This is the inner side wall of a vending cabinet, between a welded frame and a decorative skin; 200 a year, two per cabinet. Use y back from the door faces and z up from the floor.

The skin's outline is (y, z, radius): -15,1864; -70,1864,40; 0,1510,400; 0,1010,250; -35,865,150; -16,735,400; -22,30,30; 20,30; then straight up at y 703. Follow it. The skin's window is y 95 to 680, z 884 to 1559, corners cut 91 x 111.

Frame members cover y 0 to 25, y 653 to 703, z 49 to 74, 848 to 878 and 1562 to 1587. A 4 kg pane, y 62 to 651 and z 880 to 1561, stands inside, held by 3.5 mm tapping screws at y 88 and 622, z 897.5 and 1548. Lamp leads in 7 mm grommets cross at (-9,1700), (32,1765) and (54,886). A 4.2 mm sign screw passes at (664,1815).

The wall braces the frame and gives the pane something to bear on. A flat 1 mm DC01 sheet does both, laser-cut because the wavy edge would otherwise need a tool. It is welded to the frame and coated with it. Being flat, one blank serves either side.

The window follows the skin's, except at the rear. The skin's opening runs to y 680, but the glass ends at 651, so I stop the liner's opening at 640. The sheet then laps the pane's rear edge by 11 mm.

The pane's screws cut their own threads in 2.7 mm holes. The four other holes are all 7 mm: three for grommets, and one that clears the sign screw.

Below the window I cut out y 30 to 653 and z 79 to 848. The skin and the panel behind it already close that area, and the cut saves 623 x 769 x 1 mm of steel, about 3.8 kg a side. It leaves only a rim on the frame there, and from z 884 to 1559 the window leaves only strips along the posts and the cut corners. So the liner is a whole bracing sheet above the window alone. Below the sill, the skin and its welded panel must brace the frame; beside the window, where the skin is open too, the posts must do it by their own stiffness in bending, with some help from those strips and corners.

The part in CadQuery (millimetres):

```python
"""Side liner."""

import cadquery as cq

PILOT = {2.2: 1.7, 2.9: 2.3, 3.5: 2.7, 4.2: 3.3}  # core hole for each tapping screw
TUBE = 25
DEPTH = 703  # outside of the posts
REAR_POST = 50  # depth of the rear posts, from front to back
BACK = DEPTH - REAR_POST
FLOOR_Z = 74
SILL_Z = 878
BEAM_Z = 1587
SILL_H = 30
SHEET = 1.0
SIDE_Z = (30, 1864)
WAVE = [(-15, SIDE_Z[1]), (-70, SIDE_Z[1], 40), (0, 1510, 400), (0, 1010, 250), (-35, 865, 150), (-16, 735, 400), (-22, SIDE_Z[0], 30), (20, SIDE_Z[0])]  # y, z, radius
WINDOW_Y, WINDOW_Z, WINDOW_CUT = (95, 680), (884, 1559), (91, 111)  # the right window is the left one mirrored, lower corners and all
SIGN_SCREW = (664, 1815)
NEON_HOLE_D, NEON_HOLES = 7, [(-9, 1700), (32, 1765), (54, 886)]  # the lamps' leads pass the liner here
SETTING_BLOCK = (40, 4, 2)
SIDE_GLASS_Y, SIDE_GLASS_Z = (62, BACK - 2), (SILL_Z + SETTING_BLOCK[2], BEAM_Z - TUBE - 1)
STRIP_H, TOP_STRIP_H = 35, 26
STRIP_SCREW_Y = (88, 622)

STRIP_Z = (SIDE_GLASS_Z[0] + STRIP_H / 2, SIDE_GLASS_Z[1] - TOP_STRIP_H / 2)
SIDE_GLASS_SCREWS = [(y, z) for y in STRIP_SCREW_Y for z in STRIP_Z]
SIDE_OUTLINE = WAVE + [(DEPTH, SIDE_Z[0]), (DEPTH, SIDE_Z[1])]


def window(rear=WINDOW_Y[1]):
    """The side window with its cut corners, ended at rear."""
    (front, back), (low, high), (wide, tall) = WINDOW_Y, WINDOW_Z, WINDOW_CUT
    rise = tall * (rear - back + wide) / wide
    return [(front, high - tall), (front, low + tall), (front + wide, low), (back - wide, low), (rear, low + rise), (rear, high - rise), (back - wide, high), (front + wide, high)]


liner = cq.Workplane("YZ").polyline([point[:2] for point in SIDE_OUTLINE]).close().extrude(SHEET)
for y, z, radius in [point for point in WAVE if len(point) == 3]:
    liner = liner.edges(cq.selectors.NearestToPointSelector((SHEET / 2, y, z))).fillet(radius)

(front, rear), (low, high) = (TUBE + 5, BACK), (FLOOR_Z + 5, SILL_Z - SILL_H)
lower_opening = (
    cq.Workplane("YZ")
    .center((front + rear) / 2, (low + high) / 2)
    .rect(rear - front, high - low)
    .extrude(SHEET)
    .edges("|X")
    .fillet(10)
)

result = (
    liner.cut(lower_opening)
    .polyline(window(SIDE_GLASS_Y[1] - 11))
    .close()
    .cutBlind(SHEET)
    .pushPoints(SIDE_GLASS_SCREWS)
    .circle(PILOT[3.5] / 2)
    .cutBlind(SHEET)
    .pushPoints([*NEON_HOLES, SIGN_SCREW])
    .circle(NEON_HOLE_D / 2)
    .cutBlind(SHEET)
)
```
